A pump hangs in a bottle's neck by a flange, and oil must not seep out between the two. Design the seal. Heights are from the rim of the screw cap that clamps the joint.

The flange is 35 mm across with its underside at 10.5. The pump's body below it is 24 mm across. The neck's rim has a bore of at least 25.4 mm, and the standard puts the sealing face between 9.45 and 10.05. The seal is fitted from below, through the cap's thread, which leaves 35.5 mm. It must stay on the pump when the pump is moved to another bottle.

Hand-tight clamping only; moulded bottle rims aren't quite flat. Oil and cleaner. We need 500,000 a year.

Light clamping on an uneven rim asks for something that gives easily but doesn't soak up oil, so the seal is closed-cell PE foam. A flat ring can be cut from sheet with a steel-rule die.

It is 1 mm thick, which puts its lower face at 9.5, inside the standard's range. The outside is 35 mm, the same as the flange, and passes the cap's thread. The bore is 23.5 mm, 0.5 less than the body, so the ring is stretched on and stays there when the pump is lifted out. The web is 5.75 mm wide, enough to handle and cut without tearing.

The model, in OpenSCAD:

```openscad
// Gasket. Its lower face is at z = 0 here, which is 9.5 above the cap's rim.

$fn = 96;

gasket_t = 1;
gasket_bore_d = 23.5;
flange_d = 35;

eps = 0.01;

module gasket() {
    difference() {
        cylinder(d = flange_d, h = gasket_t);
        translate([0, 0, -eps])
            cylinder(d = gasket_bore_d, h = gasket_t + 2 * eps);
    }
}

gasket();
```
